- Near its aft end, the plastic tail fairing of a submersible needs support from the steel tail cone inside it. One post stands on each side.
- Foot: on the cone where its radius is 257 mm, 28° above the level of the axis. The cone narrows aft with a half angle of 21.5°.
- Head: under the fairing, whose inside is 79 mm away at the nearest point. There the fairing slopes more than the cone, by about 8°.
- Fairing: 5 mm thick, held from outside by an M6 × 20 screw over a sealing washer.
- Load: 300 N sideways at the head, from waves or a leaning person.
- Flooded with sea water.
- 4 a year.

The screw should pull the fairing flat onto its support, so the post stands square to the fairing and not to the cone. The slope between the two is taken up at the foot, which is sawn at about 8 degrees.

It is 20 mm round bar of S355, which welds to the cone. Sawing and one tapped hole are all the work there is. The sideways load bends the foot with 300 × 78 / (π × 20³ / 32) = 30 MPa, so a thicker bar would bring nothing. The 20 mm head also gives the plastic a broad seat round the screw.

The post is about 78 mm long, 0.9 mm short of the fairing. Formed sheet varies, and a post that is too long would push it out of shape; the screw closes the small gap. The M6 thread is 16 mm deep, and the screw reaches some 12 mm into it.

The model, in OpenSCAD:

```openscad
// Tail end post.

$fn = 96;

PITCH = 1;  // M6
TAP_DRILL = 5;
STANDOFF_D = 20;
length = 78.2;
mitre = 7.85;
eps = 3;

// Thread of that depth, with room for the tap's lead beyond it, down from the origin.
module tapped(m, thread) {
    r = TAP_DRILL / 2;
    shoulder = thread + 2 * PITCH;
    depth = shoulder + 0.3 * TAP_DRILL;
    rotate_extrude()
        polygon([
            [0, eps], [0, -depth], [r, -shoulder],
            [r, -thread], [m / 2, -thread], [m / 2, eps]
        ]);
}

// Round bar along z; a mitre moves its lower end along z with x.
module sawn(d, length, mitre) {
    difference() {
        translate([0, 0, -d])
            cylinder(d = d, h = length + d);
        rotate([0, -mitre, 0])
            translate([-1.5 * d, -1.5 * d, -3 * d])
                cube(3 * d);
    }
}

difference() {
    sawn(STANDOFF_D, length, mitre);
    translate([0, 0, length])
        tapped(6, 16);
}
```
